A light-scattering detector is a long heated tube, fixed at the back of its machine. Its front end, a steel spray chamber, needs a support that stays behind when the detector is drawn out rearward.

Datum: the chamber's axis and its flat front face.
- The chamber is 36 mm across. A nebuliser with an M12 thread 13 mm long and an 18 mm shoulder screws into its front face, on the axis.
- Two seats for M4 screws lie 133 mm below the axis, 16 mm in front of the face and 28 mm apart. They stand in a drip tray whose rim rises above them and leaves 65 mm across.
- Weight to carry: about 5 N.
- The tube behind the chamber runs at up to 90 °C, and joints may drip solvent, acetone and dichloromethane among them.
- Undoing the nebuliser must free the chamber.
- Make 1,000 a year.

The nebuliser can do the clamping. Its thread passes through a 12.5 mm hole in an upright plate and into the chamber, and its shoulder grips the plate between them. With the nebuliser out, nothing ties the chamber to the stand, and the detector slides away to the rear.

The plate is 2 mm 5052-H32, laser-cut, folded once and left bare. Heat from the tube doesn't trouble aluminium, and one bend needs no special tool. A powder coat wouldn't last: dripping acetone or dichloromethane softens and lifts it, also under the nebuliser's shoulder, where the grip would slacken. Indoors, 5052 resists corrosion without one.

At 48 mm wide it fits inside the drip tray's rim and leaves metal outside both screws. The foot turns forward by 26 mm, away from the chamber. Its screws can then be reached from above with the chamber in place and the nebuliser off.

The 5 N acts 15 mm from the screws: 75 N mm over 26 mm³ at their holes, or 3 N/mm². The upper corners are rounded to 8 mm.

The part in FreeCAD (millimetres):

```python
"""ELSD stand, in the machine's coordinates.

The chamber's axis runs along y at x = 30, z = 527. Its front face is at y = 178, and forward is -y.
"""

from math import radians, sin, cos
import FreeCAD as App
import Part
from FreeCAD import Vector

T, BEND_R = 2, 2
B = T + BEND_R
CLEAR = {3: 3.4, 4: 4.5, 5: 5.5}
BACK = 430
DECK_Z = 384
ELSD_X = 30
ELSD_Z = 527
OPTICS_L = 44
DRIFT_L = 140
NECK_L = 12
SPRAY_L = 56
SPRAY_Y = BACK - OPTICS_L - DRIFT_L - NECK_L - SPRAY_L
STAND_Z = DECK_Z + 10
DOWN = Vector(0, 0, -1)
FORE = Vector(0, -1, 0)

SPRAY = Vector(ELSD_X, SPRAY_Y, ELSD_Z)
STAND_SCREWS = [Vector(ELSD_X + x, SPRAY_Y - 16, STAND_Z + T) for x in (-14, 14)]


def at(y, z):
    """A point of the side profile."""
    return Vector(ELSD_X - 24, y, z)


def bend(r, angle):
    """A point on the bend, at an angle below the horizontal."""
    a = radians(angle)
    return at(SPRAY_Y - B + r * cos(a), STAND_Z + B - r * sin(a))


top = ELSD_Z + 20
tip = SPRAY_Y - 26

# Bent sheet, drawn from the side; left bare, as solvent drips would lift a coat
profile = Part.Wire([
    Part.LineSegment(at(SPRAY_Y, top), bend(B, 0)).toShape(),
    Part.Arc(bend(B, 0), bend(B, 45), bend(B, 90)).toShape(),
    Part.LineSegment(bend(B, 90), at(tip, STAND_Z)).toShape(),
    Part.LineSegment(at(tip, STAND_Z), at(tip, STAND_Z + T)).toShape(),
    Part.LineSegment(at(tip, STAND_Z + T), bend(BEND_R, 90)).toShape(),
    Part.Arc(bend(BEND_R, 90), bend(BEND_R, 45), bend(BEND_R, 0)).toShape(),
    Part.LineSegment(bend(BEND_R, 0), at(SPRAY_Y - T, top)).toShape(),
    Part.LineSegment(at(SPRAY_Y - T, top), at(SPRAY_Y, top)).toShape(),
])
part = Part.Face(profile).extrude(Vector(48, 0, 0))

# Rounded top corners
corners = [e for e in part.Edges
           if abs(e.CenterOfMass.z - top) < 0.01 and abs(e.Length - T) < 0.01]
part = part.makeFillet(8, corners)

# Spray hole and stand screws
holes = [Part.makeCylinder(12.5 / 2, T, SPRAY, FORE)]
holes += [Part.makeCylinder(CLEAR[4] / 2, T, p, DOWN) for p in STAND_SCREWS]
part = part.cut(holes)

result = part
Part.show(result)
```
